Background: locking pliers stay shut because a toggle has gone just past its centre line. This lever is the stop it rests on, and also what a finger presses to push it back.

Positions are from the moving handle's front pivot, x toward the handle's end, y toward the other handle.

- It rocks 16.4° on a 3 mm rivet at (81, 8), in a channel 11 mm wide inside, wider near the end.
- Locked, a 5 mm thick link rests on it with an edge of 6 mm radius centred on (61.1, 11.6), pressing with about 240 N. The channel's floor there is at y = 3.5.
- A finger presses the rear end toward the floor with up to 125 N. That end may reach x = 135.
- It must return to the floor under the link's push alone.
- 100,000 a year, in dust and damp.

Folding 1.5 mm C45 sheet into a small channel gives a stiff lever with two bearings on its rivet. It is blanked, pressed, pierced, hardened and nickel plated.

It lies back up, 10.5 mm wide, so it has 0.25 mm a side in the handle. The pivot hole is 3.2 mm.

The front of the back slopes down as a ramp under the link's rounded edge. Locked, the nose's lower edge lies on the handle's floor, so the link's push goes into the floor and not only into a 3 mm rivet. The nose narrows to 5 mm, the link's own thickness.

The tail runs to x = 135, 54 mm behind the rivet and about three times as far from it as the nose. In the locked position it stands some 15 mm up from the handle, where a finger finds it. It widens toward a round end.

The model, in CadQuery:

```python
"""Release lever, from the moving handle's front pivot. Drawn released, tail down; locked, it is turned 16.4 degrees about its rivet, nose down."""

import math

import cadquery as cq

SIDE_PLAY = 0.25
SHEET = 2
D_IN_HANDLE = (81, 8)
GRIP = 7.5
HANDLE_END = 135
END_R = 8
LEVER_SHEET, LEVER_HALF, LEVER_R = 1.5, GRIP - SHEET - SIDE_PLAY, 3.75
LEVER_RUNS = [[(x, y, LEVER_HALF, LEVER_R) for x, y in ((62, 9.4), (65, 11.3), (68, 12.8), (71, 13.6), (74, 13.6))],  # nose
              [(x, y, LEVER_HALF, LEVER_R) for x, y in ((74, 13.6), (81, 12.3), (89, 8.7), (96, 5.9), (104, 3.9))],
              [(104, 3.9, LEVER_HALF, LEVER_R), (114, 1.9, 6.5, 5.5), (125, -0.4, 7.7, 7), (136, -3.7, 8, 7.5)]]
LEVER_SIDE = [(61, 16, 0), (61, 8.7, 0), (68, 8.9, 3), (79, 4.3, 10), (104, -0.2, 50), (130, -5.25, 0), (137, -6, 0), (137, 16, 0)]
NOSE_X, NOSE_HALF, NOSE_TAPER = 63, 2.5, 30
LEVER_RIVET_D = 3
PIVOT_PLAY = 0.2


def outline(corners):
    points = [c[:2] for c in corners]
    sketch = cq.Sketch().polygon(points + points[:1])
    for x, y, radius in corners:
        if radius:
            corner = cq.selectors.NearestToPointSelector((x, y, 0))
            sketch = sketch.reset().vertices(corner).fillet(radius)
    return sketch.reset()


def trough(run, toward, wall=0):
    """The solid within a channel's outer face or, with wall, its inner face. It opens toward +y or -y."""
    sections = []
    for x, back, half, radius in run:
        y0, y1 = sorted((back, toward * 30))
        y0, y1, z = y0 + wall, y1 - wall, half - wall
        corners = [cq.Vector(x, y0, -z), cq.Vector(x, y1, -z), cq.Vector(x, y1, z), cq.Vector(x, y0, z)]
        section = cq.Wire.makePolygon(corners, close=True)
        sections.append(section.fillet2D(radius - wall, section.Vertices()))
    return cq.Workplane(obj=cq.Solid.makeLoft(sections))


def channel(runs, toward, wall, side):
    """A pressed channel of one thickness, trimmed to its side outline."""
    body = cq.Workplane("XY")
    for run in runs:
        body = body.union(trough(run, toward).cut(trough(run, toward, wall)))
    return body.intersect(cq.Workplane("XY").placeSketch(outline(side)).extrude(10, both=True))


def spoon(runs, toward, wall, side):
    """A channel that runs out in a round end."""
    end = (
        cq.Workplane("XY")
        .box(200, 60, 2 * END_R + 0.5)
        .edges("|Y")
        .fillet(END_R)
        .translate((HANDLE_END - 100, 0, 0))
    )
    return channel(runs, toward, wall, side).intersect(end)


flank_x = NOSE_X + 100 * math.cos(math.radians(NOSE_TAPER))
flank_z = NOSE_HALF + 100 * math.sin(math.radians(NOSE_TAPER))
nose = (
    cq.Workplane("XZ")
    .polyline([(NOSE_X, NOSE_HALF), (NOSE_X, -NOSE_HALF), (flank_x, -flank_z), (flank_x, flank_z)])
    .close()
    .extrude(30, both=True)
)
pivot = (
    cq.Workplane("XY")
    .center(*D_IN_HANDLE)
    .circle((LEVER_RIVET_D + PIVOT_PLAY) / 2)
    .extrude(2 * GRIP, both=True)
)

result = spoon(LEVER_RUNS, -1, LEVER_SHEET, LEVER_SIDE).intersect(nose).cut(pivot)
```
